In our gripper, the right finger is moved by a crank that has no motor: a gear on the left crank turns it. Please draw this follower; we build 100 grippers a year for classrooms.

It swings on a fixed 5 mm sleeve, between the palm's face at z = 0 and a screw head at z = 6.8. The left crank's axis is 27 away. Its gear lies from z = 2.6 to 6.6 and has a 24-tooth pitch of module 1.125, 20° pressure angle. Its first tooth is 30° from its own lever, and the levers must move as mirror images, from 5.6° to 85° outward from straight ahead.

The finger hangs on a 4 mm sleeve 31 from the axis. Its face is at z = 1, with a bolt head at z = 6.8 on the other side. The teeth must not rub on the palm. Torque through the mesh is at most 0.18 N m, all that the servo on the left crank gives, when the right finger alone meets something.

The left gear fixes the pitch: 24 teeth of module 1.125 on a 27 mm circle, 4 thick at the same height. Twelve are cut, since 79° of swing uses less than half of the rim. The first stands 22.5° from the lever, half a pitch off the partner's 30°, so teeth meet gaps when the levers mirror each other.

A hub 10 across reaches down to z = 0.2 and holds the teeth 2.6 off the palm. It also lengthens the bearing on the sleeve to 6.4, against 4 for the gear alone, which steadies the finger against tilting.

The eye at the lever's end is 9 across and stops at z = 1.2, 0.2 from the finger. With 0.2 under the screw heads as well, nothing binds.

It is printed solid in PLA with the hub up. The load on a tooth is at most 0.18 / 0.0135 = 13.3 N. Both holes are reamed, to 5.03 and 4.03, because printed holes would let the jaws wobble.

CAD program (CadQuery, mm):

```python
"""Driven crank."""

from math import acos, cos, degrees, radians, sin, tan
import cadquery as cq

FIT = 0.3  # lead-in at both ends of a pivot's hole
M4_SLEEVE = 5
M3_SLEEVE = 4
PIVOT_PLAY = 0.03
M4_RUN, M3_RUN = M4_SLEEVE + PIVOT_PLAY, M3_SLEEVE + PIVOT_PLAY  # reamed
PALM_T = 5
MODULE, TEETH, TEETH_CUT, PRESSURE_ANGLE, BACKLASH = 1.125, 24, 12, 20, 0.15
GEAR_Y, GEAR_Z, GEAR_T = MODULE * TEETH / 2, 2.6, 4
FIRST_TOOTH = 30  # from the driving crank's lever
LINK_L = 31
LEVER_W = 8
EYE_D = 9
LINK_END_D = 8
END_PLAY = 0.2  # on each side of a pivot
SHANK_T = 7
FINGER_Z = -(PALM_T + SHANK_T) / 2


def polar(radius, angle):
    return (radius * cos(radians(angle)), radius * sin(radians(angle)))


def pivot_hole(d, low, high):
    """A pivot's hole along z with a lead-in at both ends."""
    return (
        cq.Workplane("XZ")
        .polyline([(0, low), (d / 2 + FIT, low), (d / 2, low + FIT), (d / 2, high - FIT), (d / 2 + FIT, high), (0, high)])
        .close()
        .revolve(360, (0, 0, 0), (0, 1, 0))
    )


FINGER_FRONT, GEAR_FACE = FINGER_Z + SHANK_T, GEAR_Z + GEAR_T


def crank_blank(first_tooth, way):
    """Disc, involute teeth over half of the rim, and the lever along x; z as on the palm."""
    base_r, root_r, tip_r = GEAR_Y * cos(radians(PRESSURE_ANGLE)), GEAR_Y - 1.25 * MODULE, GEAR_Y + MODULE
    involute = lambda r: degrees(tan(acos(base_r / r)) - acos(base_r / r))
    half = lambda r: 90 / TEETH - degrees(BACKLASH / 2 / GEAR_Y) + involute(GEAR_Y) - involute(r)
    radii = [base_r + (tip_r - base_r) * k / 4 for k in range(5)]
    right = [polar(r, -half(r)) for r in radii]
    left = [polar(r, half(r)) for r in reversed(radii)]
    gear_plane = cq.Workplane("XY", origin=(0, 0, GEAR_Z))
    tooth = (
        gear_plane
        .moveTo(*right[0])
        .spline(right[1:], includeCurrent=True)
        .lineTo(*left[0])
        .spline(left[1:], includeCurrent=True)
        .lineTo(*polar(root_r - 0.5, half(base_r) + 1))
        .lineTo(*polar(root_r - 0.5, -half(base_r) - 1))
        .close()
        .extrude(GEAR_T)
    )
    crank = cq.Workplane("XY", origin=(0, 0, GEAR_Z)).circle(root_r).extrude(GEAR_T)
    for k in range(TEETH_CUT):
        crank = crank.union(tooth.rotate((0, 0, 0), (0, 0, 1), way * (first_tooth + k * 360 / TEETH)))
    lever = cq.Workplane("XY", origin=(LINK_L / 2, 0, GEAR_Z)).rect(LINK_L, LEVER_W).extrude(GEAR_T)
    eye = (
        cq.Workplane("XY", origin=(LINK_L, 0, FINGER_FRONT + END_PLAY))
        .circle(EYE_D / 2)
        .extrude(GEAR_FACE - FINGER_FRONT - END_PLAY)
    )
    return (
        crank.union(lever)
        .union(eye)
        .cut(pivot_hole(M3_RUN, FINGER_FRONT + END_PLAY, GEAR_FACE).translate((LINK_L, 0, 0)))
    )


# hub that keeps the teeth off the palm
hub = cq.Workplane("XY", origin=(0, 0, END_PLAY)).circle(LINK_END_D / 2 + 1).extrude(GEAR_Z)

result = (
    crank_blank(FIRST_TOOTH - 180 / TEETH, 1)
    .union(hub)
    .cut(pivot_hole(M4_RUN, END_PLAY, GEAR_FACE))
)
```
